The battery cover of a farm drone is a thin plastic dome, opened by a small handle on its top. The handle mustn't tear the skin, so one of these parts goes above the skin and an equal one below.

- The dome's top is flat for 68 mm across, with a 1.6 mm wall.
- The skin has a 5.5 mm hole in the centre and four 3.4 mm holes on a 50 mm circle.
- An M5 screw from below passes through everything into the handle's post, 10 mm across. Under the lower part it also holds the eye of a wire stay.
- Load: the cover weighs about 0.5 kg. The handle isn't for lifting the drone.
- Sun, rain and spray up to 40 °C.
- 480 a year.

The post alone would press on a 10 mm circle of thin plastic. A disc of 64 mm spreads the pull over nearly the whole flat and leaves 2 mm to where the dome begins to curve, so it lies down fully. Four M3 screws on the 50 mm circle clamp the skin between the two discs, and the M5 screw goes through the middle.

I use 2 mm phenolic laminate. It is light, doesn't rust and is much stiffer than the skin, and 5 N of cover asks for nothing stronger. Routing cuts outline and holes from sheet in one set-up. The disc is the same from both faces, so one piece serves above and below.

The model, in CadQuery:

```python
"""Crown disc."""

import cadquery as cq

M3_CLEAR = 3.4
M5_CLEAR = 5.5
PLATE_T = 2
CROWN_D = 64
CROWN_PCD = 50

result = (
    cq.Workplane("XY")
    .circle(CROWN_D / 2)
    .circle(M5_CLEAR / 2)
    .polarArray(CROWN_PCD / 2, 45, 360, 4)
    .circle(M3_CLEAR / 2)
    .extrude(PLATE_T)
)
```
